Longer batteries on this quadcopter reach forward of their main rest, which stands 1 mm above the deck, and their front end needs a grip too. The deck is solid here. With x right and y forward from the frame's centre, it is at least 14 mm wide on each side of the centre line, two screws with 6 mm heads sit at (±9, 28), and the camera cage begins at y 22.2. The part carries a share of the pack's 25 N and sees dust and damp. Plan for 400 a year.

The front end has to sit level with the rest behind it, so the thickness is 1 mm. Self-adhesive silicone sheet gives the grip, and the pad is cut flat with no other work.

It reaches from y 7.3 to 21.2. The front edge stays behind the camera cage and 3.8 mm short of the screw heads, which can be undone without lifting the pad. It is 18.6 mm wide at the front, well inside the deck's edges, and tapers to 4.8 mm at the back. The corners are rounded by 1 to 2 mm, since sharp ones peel first.

The model, in FreeCAD:

```python
"""Front pad."""

import math

import FreeCAD as App
import Part
from FreeCAD import Vector

PAD_T = 1
FRONT_PAD = [(9.3, 21.2, 1), (9.3, 17, 2), (2.4, 7.3, 2)]


def outline(corners):
    """A flat shape from its corners, each rounded by its own radius."""
    following = corners[1:] + corners[:1]
    arcs = []
    for a, b, c in zip(corners[-1:] + corners, corners, following):
        corner, radius = Vector(b[0], b[1], 0), b[2]
        back = (Vector(a[0], a[1], 0) - corner).normalize()
        out = (Vector(c[0], c[1], 0) - corner).normalize()
        half_angle = back.getAngle(out) / 2
        setback = radius / math.tan(half_angle)
        middle = (back + out).normalize() * (radius / math.sin(half_angle) - radius)
        arcs.append((corner + back * setback, corner + middle, corner + out * setback))
    edges = []
    for arc, next_arc in zip(arcs, arcs[1:] + arcs[:1]):
        edges.append(Part.Arc(*arc).toShape())
        edges.append(Part.LineSegment(arc[2], next_arc[0]).toShape())
    return Part.Face(Part.Wire(edges))


def mirrored(corners):
    return [(-x, y, radius) for x, y, radius in reversed(corners) if x]


def symmetric(half):
    return outline(half + mirrored(half))


pad = symmetric(FRONT_PAD).extrude(Vector(0, 0, PAD_T))

result = pad
Part.show(result)
```
